- Holds the moving end of a cable chain out over the chain's tray, beside a travelling bridge.
- Datum: midway between two upright posts.
- Posts: 40 × 40 × 5 mm tubes at x = 0, y = ±45, welded under the plate and closed at their feet; they need vents.
- Chain bracket: 139 mm along x and 60 mm along y, hung under the plate at x = −195, y = 15. Two M6 screws, 125 mm apart along x, enter from above.
- Load: take 100 N at the bracket, in any direction.
- The bracket should move by less than 1 mm under that load.
- One per machine, 20 a year.

This is a short cantilever, so stiffness sets the thickness. From the posts' near face to the bracket's centre is 175 mm. A plate 150 mm wide and 6 mm thick has I = 2,700 mm⁴, so 100 N bends it by FL³/3EI = 0.3 mm, at 19 MPa. No rib is needed.

It is laser-cut from S235 and welded to the posts. The length of 315 mm covers both posts with 10 mm to spare and leaves about 20 mm beyond the bracket. The width takes both posts with 10 mm outside each. Two 6.6 mm holes take the bracket's screws, and two more of the same size over the posts vent them. The corners have an 8 mm radius, since fitters reach past them. It is painted with the bridge.

CAD program (CadQuery, mm):

```python
"""Post plate. The origin is at the middle of its underside; the point midway between the posts is at x = 127.5, y = 0."""

import cadquery as cq

CLEAR = {5: 5.5, 6: 6.6, 8: 9, 10: 11, 12: 13.5, 16: 17.5, 20: 24}
SPAN = 5000
RUNWAY = (180, 200, 6)
BRIDGE_Y = 190
WINDOW_R = 8
CHAIN_END = (60, 139, 5)
CHAIN_END_SCREWS = 125
ARM = (40, 40, 5)
X_ARM_L = 260
TRAY = (170, 100)
X_TRAY_X = -SPAN / 2 - RUNWAY[0] / 2 - X_ARM_L + TRAY[0] / 2
X_CHAIN = (120, 560, 260)  # along the run: fixed end, centre of the bend, moving end
POST_X, POSTS, POST_PLATE = -2570, (40, 130), (315, 150, 6)


def pair(dx, x=0, y=0):
    return [(x - dx / 2, y), (x + dx / 2, y)]


POST_PLATE_AT = (POST_X + ARM[0] / 2 + 10 - POST_PLATE[0] / 2, sum(POSTS) / 2)
X_END_AT = (X_TRAY_X, X_CHAIN[2] + CHAIN_END[0] / 2 - BRIDGE_Y)

result = (
    cq.Workplane("XY")
    .box(*POST_PLATE, centered=(True, True, False))
    .edges("|Z")
    .fillet(WINDOW_R)
    .faces(">Z")
    .workplane(origin=(0, 0, 0))
    .pushPoints(pair(CHAIN_END_SCREWS, X_END_AT[0] - POST_PLATE_AT[0], X_END_AT[1] - POST_PLATE_AT[1]))
    .hole(CLEAR[6])
    .pushPoints([(POST_X - POST_PLATE_AT[0], y - POST_PLATE_AT[1]) for y in POSTS])  # vents
    .hole(CLEAR[6])
)
```
